A pool cleaner turns under its hose on a hollow plastic cone, and this part is the cone's bearing. Heights are from the deck of the body below.

- **Seat:** a collar 11 mm high, with a bore of 42.4 mm at the deck and 42.6 mm at its top. A slot 3.4 mm wide and 4 mm deep, towards the nose, is there to stop rotation. Inside the collar the deck is open to 33 mm, which leaves a ledge under the part.
- **Cone:** its journal starts at 2.6 mm, 36.4 mm across, and widens upward by 0.55° a side. The waterway is 32 mm. The journal's end face, 32 to 35.6 mm across, takes the thrust.
- **Room:** the cone's skirt surrounds the part from 14 mm up, 50 mm across inside and open to 45 mm.

Suction pulls the cone down with 31 N. The hose pulls sideways with up to 7 N at 82 mm. It turns at about 3 rpm, both ways, in gritty pool water without grease. Quantity: 60,000 a year.

Slow turning in water without grease suits acetal, moulded in one piece with a flange.

The side pull acts far above the seat, so the sleeve runs up to 34 mm inside the skirt. It then guides 31 mm of journal, and the 7 N pull gives 7 × 79.4 / 31.4 = 18 N at its top edge. The bore follows the journal's taper with 0.15 mm a side, which lets grit wash out.

A lip at the foot carries the thrust: 31 N on a ring of 191 mm² is 0.16 MPa. Its inside is 32 mm, flush with the waterway.

The outside is 0.08 mm tight in the collar and follows the collar's taper. A 2 mm flange, 48.4 mm across, sits on the collar's top. The foot reaches the deck's ledge at the same height, so whichever touches first sets the height; the cone rises with the bush, and a tenth of a millimetre does no harm. A key 3 mm wide drops into the slot, so turning does not depend on the press fit.

CAD program (CadQuery, mm):

```python
"""Cone bush. A long sleeve for the hose's side pull, with a lip at its foot for the suction's thrust.
The deck lies at z = 150, and the nose points to -y."""

from math import radians, tan
import cadquery as cq

DRAFT, LEAST_DRAFT = 0.6, 0.55
LEAD = 0.8  # the lead-in of a bore, peg or shaft end
DECK_Z = 150
CONE_FOOT, CONE_BORE, CONE_JOURNAL_R = DECK_Z + 2.6, 32, 18.2
BUSH_R, BUSH_COLLAR, BUSH_TOP, BUSH_KEY = 21.2, 161, 184, 1.7


def journal_r(z):
    return CONE_JOURNAL_R + (z - CONE_FOOT) * tan(radians(LEAST_DRAFT))


def bore(z):
    return journal_r(z) + 0.15


lip, flange = CONE_FOOT - 0.1, BUSH_COLLAR + 2

bush = (
    cq.Workplane("XZ")
    .polyline([
        (CONE_BORE / 2 - 0.05, DECK_Z),
        (CONE_BORE / 2, lip),
        (bore(lip), lip),
        (bore(BUSH_TOP - 1), BUSH_TOP - 1),
        (bore(BUSH_TOP) + 0.6, BUSH_TOP),
        (BUSH_R - 0.25, BUSH_TOP),
        (BUSH_R, flange),
        (BUSH_R + 3, flange),
        (BUSH_R + 3.05, BUSH_COLLAR),
        (BUSH_R + 0.155, BUSH_COLLAR),
        (BUSH_R + 0.05, DECK_Z + LEAD),
        (BUSH_R - 0.4, DECK_Z),
    ])
    .close()
    .revolve(360, (0, 0), (0, 1))
)

# key against turning
key = (
    cq.Workplane("XY", origin=(0, 0, BUSH_COLLAR))
    .center(0, -BUSH_R - 1.15)
    .rect(2 * (BUSH_KEY - 0.2), 3.3)
    .extrude(-3.6, taper=DRAFT)
)

result = bush.union(key)
```
